For the first stage of a quiet marine drive, we need the small belt pulley. It turns at 3,200 rpm and passes up to 0.6 N m, in both directions.

Datum: the motor's mounting face. The motor's shaft is 6 mm, knurled at the end, and its tip lies at 30.4 mm. The belt is 15 mm wide with round teeth of 3 mm pitch, and runs between 13 and 28 mm. It wraps 129° of this pulley. The large pulley has 80 teeth, and the stage must reduce 5 to 1. Its flange stops the belt on the motor's side only; the other side is yours.

The pulley goes on the motor first and then passes through a 33 mm window in the chassis plate. Grease is near, the air is damp, and 2,000 are needed a year.

A reduction of 5 to 1 from 80 teeth gives 16 teeth, with a pitch diameter of 15.3 mm. The belt pulls with 0.6 / 0.00764 = 79 N, and only 16 × 129 / 360 = 5.7 teeth share it. So the teeth must bear over their whole width. Moulded teeth with 0.5° of draft would lean 0.14 mm over the pulley's 16.5 mm and load one edge.

Sintered steel comes out of its die with parallel teeth. It also forms the flange in the same pressing, where a hob would have no room to run out. The bore is reamed afterwards and the part blackened.

The flange, 19 mm across and 1.5 thick, sits at the shaft's tip and stops the belt on the free side. The belt loops over it, and it passes the window easily. The 5.98 mm bore is pressed on the knurl and has a lead-in.

The model, in FreeCAD:

```python
"""Motor pulley. Its end toward the motor stands on z = 0, 12.4 mm from the motor's mounting face, and z points to the shaft's tip."""

import math
import FreeCAD as App
import Part
from FreeCAD import Vector

MOTOR_SHAFT_D = 6
BELT_PITCH = 3
BELT_LAND = 0.38
SMALL_TEETH = 16
PULLEY_W = 16.5
SMALL_FLANGE_T = 1.5
GROOVE_R, GROOVE_DEPTH, TOOTH_TIP_R = 1, 1.17, 0.25
SMALL_FLANGE_D = 19
PRESS = 0.02


def pitch_radius(teeth):
    return teeth * BELT_PITCH / (2 * math.pi)


MOTOR_SEAT_D, MOTOR_LEAD_IN_D = MOTOR_SHAFT_D - PRESS, MOTOR_SHAFT_D + 0.6


def polar(radius, angle):
    return Vector(radius * math.cos(angle), radius * math.sin(angle), 0)


def belt_teeth(teeth, start):
    """A pulley's outline."""
    r = pitch_radius(teeth) - BELT_LAND
    groove_at = r + GROOVE_R - GROOVE_DEPTH
    tip_at = r - TOOTH_TIP_R
    reach = GROOVE_R + TOOTH_TIP_R
    # angle from a groove's centre to the centre of the rounding beside it
    a = math.acos((groove_at**2 + tip_at**2 - reach**2) / (2 * groove_at * tip_at))
    step = 2 * math.pi / teeth

    edges = []
    for i in range(teeth):
        mid = math.radians(start) + i * step
        groove = polar(groove_at, mid)
        ends = []
        for angle in (mid - a, mid + a):
            tip = polar(tip_at, angle)
            on_land = polar(r, angle)
            on_groove = groove + (tip - groove) * (GROOVE_R / reach)
            outward = (on_land - tip) + (on_groove - tip)
            on_tip = tip + outward * (TOOTH_TIP_R / outward.Length)
            ends.append((on_land, on_tip, on_groove))
        (land_1, tip_1, groove_1), (land_2, tip_2, groove_2) = ends
        edges += [
            Part.Arc(land_1, tip_1, groove_1).toShape(),
            Part.Arc(groove_1, polar(groove_at - GROOVE_R, mid), groove_2).toShape(),
            Part.Arc(groove_2, tip_2, land_2).toShape(),
            Part.Arc(land_2, polar(r, mid + step / 2), polar(r, mid + step - a)).toShape(),
        ]
    return Part.Face(Part.Wire(edges))


# sintered, as its few teeth in mesh bear no draft
pulley = belt_teeth(SMALL_TEETH, 90).extrude(Vector(0, 0, PULLEY_W))
flange = Part.makeCylinder(SMALL_FLANGE_D / 2, SMALL_FLANGE_T, Vector(0, 0, PULLEY_W))
pulley = pulley.fuse(flange).removeSplitter()

seat = Part.makeCylinder(MOTOR_SEAT_D / 2, PULLEY_W + SMALL_FLANGE_T + 2, Vector(0, 0, -1))
lead_in = Part.makeCone(MOTOR_LEAD_IN_D / 2, 0, MOTOR_LEAD_IN_D / 2)
pulley = pulley.cut(seat).cut(lead_in)

result = pulley
Part.show(result)
```
